The forearm of a robot rolls ±200° on a hollow reducer, and this part joins the two and leads the wires through. Datum is the reducer's output face, plus pointing into the reducer. That face has a 44 mm recess 4.5 mm deep, with an O-ring at its floor, and eight M6 threads on a 66 mm circle. The forearm seats at −14 mm, with an 86 mm pilot bore that reaches to −10 mm. Reducer and forearm each have a hole for a 6 mm locating pin at 33 mm radius. Fixed lip seals run at −7.4 to −0.4 mm (86 mm bore) and at 70 to 76 mm (32 mm bore). Between them is a 34 mm hole, spinning at up to 2,900 rpm in grease. The wire bundle is 10 mm thick and twists. Loads are 150 N m of bending and 140 N m of torque. Yearly need: 1,500.

Two seals and two joints sit on one axis, so I make flange and tube in one piece, turned from C45. Where the seals run it is induction-hardened to at least 45 HRC, or the lips would wear grooves in it, and then ground.

The flange is 85.96 mm across and 14 mm thick. Its front 4 mm centre the forearm, and the seal runs on the rest. Eight 6.6 mm holes let the forearm's screws pass into the reducer. At 10 kN each and a friction of 0.15 they hold 8 × 10,000 × 0.15 × 0.033 = 396 N m, against 140. A reamed 6 mm hole goes right through and takes a locating pin from each side.

A 43.96 mm spigot, 3 mm high, centres the part in the recess and leaves 1.5 mm for the O-ring.

The stem is 32 mm across, 1 mm clear of the spinning hole all round. Its 26 mm bore gives the bundle room to twist. It ends at 84 mm in a 4.1 mm cone that opens the rear seal's lip gently.

The part in build123d (millimetres):

```python
"""J4 spindle."""

import math
from typing import NamedTuple
from build123d import *

X, Y, Z = Vector(1, 0, 0), Vector(0, 1, 0), Vector(0, 0, 1)
LEAD_IN = 0.6
SLIP = 0.04
PITCH = {3: 0.5, 4: 0.7, 5: 0.8, 6: 1, 8: 1.25, 10: 1.5, 12: 1.75}
FINE_PITCH = {12: 1, 16: 1.5}
CLEARANCE = {3: 3.4, 4: 4.5, 5: 5.5, 6: 6.6, 8: 9, 10: 11, 16: 18}
DRILL_POINT = 140
SEAL_CONE = 20  # degrees: a shaft's end leads into its lip seal on a cone whose edge is polished round
SPINDLE_FLANGE = 14


class Wave(NamedTuple):
    output: float
    body: float
    flange: float
    start: float
    flange_from: float
    flange_to: float
    length: float
    circle: float
    bolt: int
    bolts: int
    cup: float
    journal: float
    hollow: float


class Ring(NamedTuple):
    bore: float
    outside: float
    width: float


J4_UNIT = Wave(86, 110, 134, 6, 6, 18, 48, 122, 5, 12, 80, 42, 34)
J4_REAR_SEAL = Ring(32, 42, 6)


def frame(origin, way=Z, across=None):
    """A place whose z points along way."""
    return Plane(origin, across or (Y if abs(way.X) > 0.9 else X - way * way.X), way).location


def polar(r, angle):
    return r * math.cos(math.radians(angle)), r * math.sin(math.radians(angle))


def spaced(count, start=0):
    return [start + 360 * k / count for k in range(count)]


def circle_of(diameter, angles, z=0, at=Location()):
    """Points of a bolt circle about the z of a place."""
    return [(at * Pos(*polar(diameter / 2, a), z)).position for a in angles]


def rect(u0, u1, v0, v1, r=0):
    return [(u0, v0, r), (u1, v0, r), (u1, v1, r), (u0, v1, r)]


def outline(corners):
    """A flat face through corners (u, v) or (u, v, radius)."""
    points, arcs = [Vector(c[0], c[1]) for c in corners], []
    for k, p in enumerate(points):
        r = corners[k][2] if len(corners[k]) > 2 else 0
        a, b = (points[k - 1] - p).normalized(), (points[(k + 1) % len(points)] - p).normalized()
        half = math.radians(a.get_angle(b)) / 2
        arcs.append((p + a * (r / math.tan(half)), p + (a + b).normalized() * (r / math.sin(half) - r), p + b * (r / math.tan(half))) if r else (p,))
    sides = [Edge.make_three_point_arc(*arc) for arc in arcs if len(arc) > 1]
    sides += [Edge.make_line(a[-1], b[0]) for a, b in zip(arcs, arcs[1:] + arcs[:1]) if (a[-1] - b[0]).length > 1e-6]
    face = Face(Wire(sides))
    return face if face.normal_at().Z > 0 else outline(corners[::-1])


def turned(corners, at=Location()):
    """A body of revolution about z through corners (r, z)."""
    with BuildPart() as part:
        revolve(Plane.XZ * outline(corners), Axis.Z)
    return at * part.part


def tube(bore, outside, z0, z1, at=Location()):
    return turned(rect(bore / 2, outside / 2, z0, z1), at)


def stepped(*steps, inside=False, lead=LEAD_IN):
    """One side of a turned profile from steps (diameter, from z, to z); every corner that stands proud has a lead-in."""
    side, points = -1 if inside else 1, []
    for k, (d, z0, z1) in enumerate(steps):
        low, high = (not 0 <= j < len(steps) or side * (d - steps[j][0]) > 3 * lead for j in (k - 1, k + 1))
        points += [(d / 2 - side * lead, z0), (d / 2, z0 + lead)] if low else [(d / 2, z0)]
        points += [(d / 2, z1 - lead), (d / 2 - side * lead, z1)] if high else [(d / 2, z1)]
    return points


class Profile(NamedTuple):
    """A turned blank: its outside and its bore, both with z rising."""
    outside: list
    inside: list

    def solid(self):
        return turned(self.outside + self.inside[::-1])


def profile(outside, inside):
    return Profile(stepped(*outside), stepped(*inside, inside=True))


class Hole(NamedTuple):
    at: Vector
    way: Vector
    d: float
    depth: float
    kind: str = "drill"  # or tap, ream
    blind: bool = False
    over: float = 0.5  # how far metal may stand above the mouth
    fine: bool = False

    @property
    def pitch(self):
        return (FINE_PITCH if self.fine else PITCH)[self.d] if self.kind == "tap" else 0

    @property
    def drill(self):
        return self.d - (0.2 if self.kind == "ream" else self.pitch)

    @property
    def drilled(self):
        """Depth of the drill's full diameter."""
        return self.depth + self.blind * (1 if self.kind == "ream" else 3 * self.pitch)

    @property
    def point(self):
        return self.drill / 2 / math.tan(math.radians(DRILL_POINT / 2))

    def solid(self):
        pilot = [(self.drill / 2, -self.depth), (self.drill / 2, -self.drilled)] if self.drilled > self.depth else []
        return turned([(0, self.over), (self.d / 2, self.over), (self.d / 2, -self.depth), *pilot, (0, -self.drilled - self.blind * self.point)], frame(self.at, self.way))


def clear(points, way, d, depth):
    return [Hole(p, way, CLEARANCE[d], depth) for p in points]


class Dowel(NamedTuple):
    """A diamond pin, pressed into a link, that clocks it on a reducer's output face, in which it sinks so deep. The pilot alone centres the link."""
    d: int
    length: int
    sunk: float
    r: float
    angle: float

    def on(self, face=Location(), z=0):
        return circle_of(2 * self.r, [self.angle], z, face)[0]

    def hole(self, face, way):
        return Hole(self.on(face), way, self.d, self.length - self.sunk + 0.5, "ream", True)

    @property
    def room(self):
        return tube(0, self.d, 0, self.sunk, Pos(self.on()))

    @property
    def place(self):
        return Rot(0, 0, self.angle) * Pos(self.r, 0, self.sunk - self.length)


def machine(cuts):
    """Cuts the features, one side of the piece at a time."""
    for way in dict.fromkeys(tuple(cut.way) for cut in cuts):
        add([cut.solid() for cut in cuts if tuple(cut.way) == way], mode=Mode.SUBTRACT)


J4_OUTPUT_BOLTS = (66, spaced(8, 22.5))
J4_DOWEL = Dowel(6, 14, 7, 33, 0)
SPINDLE_SPIGOT = 3
SPINDLE_BORE = 26
SPINDLE_TRACKS = [(J4_UNIT.output - SLIP, -SPINDLE_FLANGE, 0), (J4_REAR_SEAL.bore, SPINDLE_SPIGOT, 84)]
SPINDLE_CUTS = clear(circle_of(*J4_OUTPUT_BOLTS, -SPINDLE_FLANGE), -Z, 6, SPINDLE_FLANGE) + [Hole(J4_DOWEL.on(z=-SPINDLE_FLANGE), -Z, J4_DOWEL.d, SPINDLE_FLANGE, "ream")]


def unground(track, stock):
    return track[0] + 2 * stock, *track[1:]


def coned(blank, under):
    """The far end, tapered until it is so much under the seal's track."""
    r, end = blank.outside[-2][0], blank.outside[-1][1]
    return blank._replace(outside=[*blank.outside[:-2], (r, end - round(under / 2 / math.tan(math.radians(SEAL_CONE)), 1)), (r - under / 2, end)])


def spindle_blank(stock=0):
    flange, stem = (unground(track, stock) for track in SPINDLE_TRACKS)
    return coned(profile([flange, (44 - SLIP, 0, SPINDLE_SPIGOT), stem], [(SPINDLE_BORE, -SPINDLE_FLANGE, stem[2])]), 3 + 2 * stock)


blank = spindle_blank()
cuts = SPINDLE_CUTS

with BuildPart() as part:
    add(blank.solid())
    if cuts:
        machine(cuts)

result = part.part
```
